Each of a robot's two wrists needs this link twice: from the forearm's drive to the first wrist drive, and from the second wrist drive to the hand. One part should do both jobs, so 4,000 a year are needed.

- Datum: centre of the base's joint face, z along the arm.
- Base at z = 0: six M3 on radius 10, two 3 mm dowels 3 mm proud, 8 mm cable bore.
- Small drive: axis along y at z = 38, output face at y = 20. Four M2.5 on radius 7.2, two 2.5 mm dowels 3 mm proud, 7 mm cable bore.
- The drive's 40 mm long body and its casing turn ±92.5° about that axis; between the ends of the drive, stay below z = 10.
- A thin cable runs from bore to bore and must not be pinched.
- Two cover halves need M3 threads at x = ±8.5, y = ±26, z = 3.5.
- Load: 3 kg held 129 mm beyond the drive's axis, in any direction, and 5 N m from the drive.

The small drive has an output on one side only, so one cheek is enough. I mill an L from 7075-T6: a 7 mm base, 52 mm long and up to 32 mm wide, and a 6 mm cheek that rises at y = 20 to a round head of 13 mm radius.

The cable sets the weak spot. It crosses the base in a groove 4 mm deep, passes through the cheek in a 6.8 mm slot, and runs up the outside in a 4.2 mm groove to the upper bore. That groove is 3.8 mm deep, and the small drive's lower dowel ends 0.8 mm above its floor, so the cable has 3 mm of depth left there. At the slot the cheek keeps 26 - 6.8 = 19.2 mm of width. With the load sideways, 29.4 N at 160 mm gives 4.7 N m. Over 19.2 x 6² / 6 = 115 mm³ that is 41 MPa, little for this alloy.

All output screws are countersunk, so their heads don't stand in the cable's way or touch the covers. The threads for the cover halves are in the base's two ends.

CAD program (CadQuery, mm):

```python
"""Wrist fork. One joins the roll drive to the pitch drive; a second joins the yaw drive to the hand."""

import math
import cadquery as cq

WRIST = 38


def polar(r, angle):
    return r * math.cos(math.radians(angle)), r * math.sin(math.radians(angle))


CLEARANCE = {2: 2.4, 2.5: 2.9, 3: 3.4, 4: 4.5, 5: 5.5}
SUNK_HEAD = 2.24  # times the thread, ISO 10642
REAM = 0.02  # a dowel's hole is this much smaller where it is pressed in, and this much larger where it slides


def around(r, angles):
    return [polar(r, a) for a in angles]


COVER_SCREW = 3
COVER_TAP = 6.5
FOUR, STAR = (45, 135, 225, 315), (45, 90, 135, 225, 270, 315)
MEDIUM = dict(output=(3, 10, STAR), dowel=3, passage=8)
SMALL = dict(length=40, output=(2.5, 7.2, FOUR), dowel=2.5, passage=7)


def output_seat(body, d, top):
    """Screws, two dowels and the cable bore, in a plate that lies on the output flange."""
    size, r, angles = d["output"]
    seat = cq.Workplane(top)
    body = body.copyWorkplane(seat).pushPoints(around(r, angles)).cskHole(CLEARANCE[size], size * SUNK_HEAD, 90)
    body = body.copyWorkplane(seat).pushPoints(around(r, (0, 180))).hole(d["dowel"] + REAM)
    return body.copyWorkplane(seat).pushPoints([(0, 0)]).hole(d["passage"])


ARM_PLATE = 7
GROOVE = 7
GROOVE_FLOOR = 2.2
WRIST_FACE, WRIST_PLATE = SMALL["length"] / 2, 6

face = WRIST_FACE + WRIST_PLATE
FORK_BASE = cq.Plane(origin=(0, 0, ARM_PLATE), xDir=(0, 1, 0), normal=(0, 0, 1))
FORK_FLANGE = cq.Plane(origin=(0, face, WRIST), xDir=(0, 0, 1), normal=(0, 1, 0))
outside = cq.Workplane("XZ", origin=(0, face, 0))

fork = (
    cq.Workplane("XY")
    .polyline([
        (13, -face), (16, -WRIST_FACE), (16, WRIST_FACE), (13, face),
        (-13, face), (-16, WRIST_FACE), (-16, -WRIST_FACE), (-13, -face),
    ])
    .close()
    .extrude(ARM_PLATE)
)
plate = (
    cq.Workplane("XZ", origin=(0, face, 0))
    .moveTo(-13, ARM_PLATE)
    .lineTo(13, ARM_PLATE)
    .lineTo(13, WRIST)
    .threePointArc((0, WRIST + 13), (-13, WRIST))
    .close()
    .extrude(WRIST_PLATE)
)
fork = fork.union(plate)
fork = output_seat(fork, MEDIUM, FORK_BASE)
fork = output_seat(fork, SMALL, FORK_FLANGE)

# The cable crosses the base in a groove, passes the plate, and runs up its outside
fork = (
    fork.copyWorkplane(cq.Workplane("XY", origin=(0, 0, ARM_PLATE)))
    .pushPoints([(0, 7)])
    .slot2D(14 + GROOVE + 1.4, GROOVE + 1.4, 90)
    .cutBlind(-(ARM_PLATE - GROOVE_FLOOR - 0.8))
)
fork = (
    fork.copyWorkplane(outside)
    .pushPoints([(0, (ARM_PLATE + 3.5 + 18) / 2)])
    .slot2D(18 - ARM_PLATE - 3.5 + GROOVE - 0.2, GROOVE - 0.2, 90)
    .cutBlind(WRIST_PLATE)
)
fork = (
    fork.copyWorkplane(outside)
    .pushPoints([(0, (18 + WRIST) / 2)])
    .slot2D(WRIST - 18 + 4.2, 4.2, 90)
    .cutBlind(WRIST_PLATE - GROOVE_FLOOR)
)
for s in (1, -1):
    fork = (
        fork.copyWorkplane(cq.Workplane("XZ", origin=(0, face * s, ARM_PLATE / 2)))
        .pushPoints([(-8.5, 0), (8.5, 0)])
        .circle(COVER_SCREW / 2)
        .cutBlind(COVER_TAP * s)
    )

result = fork
```
